On a robot's turret two cable hoses begin side by side. We need the clamp that holds their ends and also grips the leads inside them, so that twist from the base stops there.

Datum: the axis of an M6 thread in a Ø26 boss, at the boss's face. The thread is 14 deep.

- Hoses: corrugated, Ø20 outside, running straight ahead 23 mm to either side of the thread, centres 12.5 above the boss. Their ends lie 2 mm behind the thread's axis, and from 15 mm in front of it they must be free to bend.
- Leads: a bundle of four comes out of each hose end and fills a lens 14.3 mm high and about 16 wide. The bundles must be free from 22 mm behind the axis.

The moving arm twists and tugs all of this for years, in oil mist. The leads' soft jackets must not be cut. The clamp opens for a harness change. 300 clamps a year.

Two equal halves, split through the hoses' centres, let the harness be laid in from above and need only one shape: 600 pieces a year. That is too few for a mould, so I saw them from acetal flat bar and mill them. Acetal is smooth against the jackets and doesn't mind oil.

Each half is 76 × 30 × 12.5 and reaches 10 in front of the screw and 20 behind, so it ends before either bend begins. At the front, Ø20 seats take the last 12 mm of the hoses. Behind them Ø16 grooves grip the bundles. In each half the seats are cut 0.25 mm short of a half circle and the grooves 1.1 mm, so the closed clamp squeezes hose and bundle by 0.5 mm. The seats end in a ball shape, which leads into the groove without a sharp step at the leads. The mouths of grooves and seats are rounded to a 1 mm radius in both halves: at the rear the leads twist and tug against them, and square edges there can cut their jackets. The blunt edge where each ball meets its groove has the same radius.

One 6.6 mm hole between the grooves takes the M6 screw. Outside each hose 5 mm of wall remains.

The part in build123d (millimetres):

```python
"""Harness clamp."""

import math
from collections import namedtuple
from build123d import *

X, Y, Z = Vector(1, 0, 0), Vector(0, 1, 0), Vector(0, 0, 1)
STANDING = (Align.CENTER, Align.CENTER, Align.MIN)
HANGING = (Align.CENTER, Align.CENTER, Align.MAX)
Holes = namedtuple("Holes", "spots up d depth how sink through pitch", defaults=("drill", None, False, None))  # sink: (diameter, depth)
Seat = namedtuple("Seat", "floor up d height void fit", defaults=(0, False))  # a round cut standing on its floor; void: open already
Flat = namedtuple("Flat", "floor up width length height")  # a faced rectangle with corners of FLAT_CORNER
Clamp = namedtuple("Clamp", "size grooves middle", defaults=(0,))  # one half; a groove is (place across, its diameter, the cable's); middle: from the screw, along the cable
CLEAR = {3: 3.4, 4: 4.5, 5: 5.5, 6: 6.6, 8: 9, 10: 11, 12: 13.5}
LEAD = 0.5  # lead-in chamfer of a Seat with fit set; this clamp has none, and its mouths are rounded instead
FLAT_CORNER = 10


def frame(origin=(0, 0, 0), up=Z, turn=0):
    """A place whose z is up; its x is the product's x, or y where up leans toward x."""
    return Location(Plane(origin, x_dir=Y if abs(up.X) > 0.5 else X, z_dir=up)) * Rot(0, 0, turn)


def clearance(spots, up, d, depth, sink=None):
    return Holes(spots, up, CLEAR[d], depth, "drill", sink, True)


def pilot_depth(holes):
    """A blind thread is drilled three pitches deeper than it is tapped."""
    return holes.depth + (0 if holes.through else 3 * holes.pitch)


HOSE_D = 20
SQUEEZE = 0.5
MOUTH_R = 1  # on the edges that hoses and leads rub against
HOSE_BORE = 16
BUNDLE_GROOVE = HOSE_BORE, 14.3
HOSE_CLAMP = Clamp((76, 20, 12.5), [(-23, HOSE_D, HOSE_D), (23, HOSE_D, HOSE_D)])
HARNESS_CLAMP, HOSE_SEAT = Clamp((76, 30, 12.5), [(u, *BUNDLE_GROOVE) for u, _, _ in HOSE_CLAMP.grooves], -5), 12  # grips both bundles, and in wider seats at its mouth the ends of their hoses


def tangents(circles):
    """For each circle of an outline: where the outline meets it, its middle there, and where it leaves."""
    runs = []
    for (x0, y0, r0), (x1, y1, r1) in zip(circles, [*circles[1:], circles[0]]):
        out = math.atan2(y1 - y0, x1 - x0) - math.acos((r0 - r1) / math.hypot(x1 - x0, y1 - y0))
        runs.append(out)
    arcs = []
    for k, (x, y, r) in enumerate(circles):
        first, last = runs[k - 1], runs[k]
        sweep = (last - first) % math.tau if r > 0 else -((first - last) % math.tau)
        arcs.append([(x + r * math.cos(a), y + r * math.sin(a)) for a in (first, first + sweep / 2, last)])
    return arcs


def outline(circles, plane=Plane.XY):
    arcs = tangents(circles)
    with BuildSketch(plane) as sketch:
        with BuildLine():
            for arc, following in zip(arcs, [*arcs[1:], arcs[0]]):
                ThreePointArc(*arc)
                Line(arc[2], following[0])
        make_face()
    return sketch.sketch


def oblong(x, y, width, height, radius):
    """A rectangle with round corners, as an outline."""
    return [(x + u * (width / 2 - radius), y + v * (height / 2 - radius), radius) for u, v in ((-1, -1), (1, -1), (1, 1), (-1, 1))]


def machine(*cuts):
    """Takes away faces, seats and holes."""
    for cut in cuts:
        if isinstance(cut, Flat):
            extrude(outline(oblong(0, 0, cut.width, cut.length, FLAT_CORNER), Plane(frame(cut.floor, cut.up))), cut.height, mode=Mode.SUBTRACT)
        elif isinstance(cut, Seat):
            with Locations(frame(cut.floor, cut.up)):
                Cylinder(cut.d / 2, cut.height, align=STANDING, mode=Mode.SUBTRACT)
                if cut.fit:
                    with Locations((0, 0, cut.height)):
                        Cone(cut.d / 2, cut.d / 2 + LEAD, LEAD, align=HANGING, mode=Mode.SUBTRACT)
        else:
            with Locations(*[frame(spot, cut.up) for spot in cut.spots]):
                Cylinder(cut.d / 2, cut.depth, align=HANGING, mode=Mode.SUBTRACT)
                if cut.how == "tap" and not cut.through:
                    Cylinder((cut.d - cut.pitch) / 2, pilot_depth(cut), align=HANGING, mode=Mode.SUBTRACT)
                if cut.sink:
                    Cylinder(cut.sink[0] / 2, 2 * cut.sink[1], mode=Mode.SUBTRACT)


def clamp_grooves(clamp):
    """Centre and diameter of each; the two halves squeeze their cables a little."""
    return [(Vector(u, clamp.middle, clamp.size[2] + (d - cable + SQUEEZE) / 2), d) for u, d, cable in clamp.grooves]


def clamp_hole(clamp):
    return clearance([(0, 0, clamp.size[2])], Z, 6, clamp.size[2])


def clamp_half(clamp):
    with BuildPart() as half:
        with Locations((0, clamp.middle)):
            Box(*clamp.size, align=STANDING)
        for centre, d in clamp_grooves(clamp):
            with Locations(frame(centre, Y)):
                Cylinder(d / 2, clamp.size[1], mode=Mode.SUBTRACT)
        machine(clamp_hole(clamp))
    return half.part


HOSE_SEAT_ENDS = [centre + Y * (HARNESS_CLAMP.middle + HARNESS_CLAMP.size[1] / 2 - HOSE_SEAT) for centre, _ in clamp_grooves(HOSE_CLAMP)]

with BuildPart() as half:
    add(clamp_half(HARNESS_CLAMP))
    for end in HOSE_SEAT_ENDS:
        with BuildSketch(Plane(end)):
            Circle(HOSE_D / 2)
            Rectangle(HOSE_D, HOSE_SEAT, align=(Align.CENTER, Align.MIN))
            split(bisect_by=Plane.YZ)
        revolve(axis=Axis(end, Y), mode=Mode.SUBTRACT)
    arcs = half.edges().filter_by(GeomType.CIRCLE).group_by(Axis.Y)  # the first are the rear mouths, the last the front ones
    fillet([*arcs[0], *arcs[-1], *half.edges().filter_by(GeomType.BSPLINE)], MOUTH_R)  # each ball meets its groove in a spline

result = half.part
```
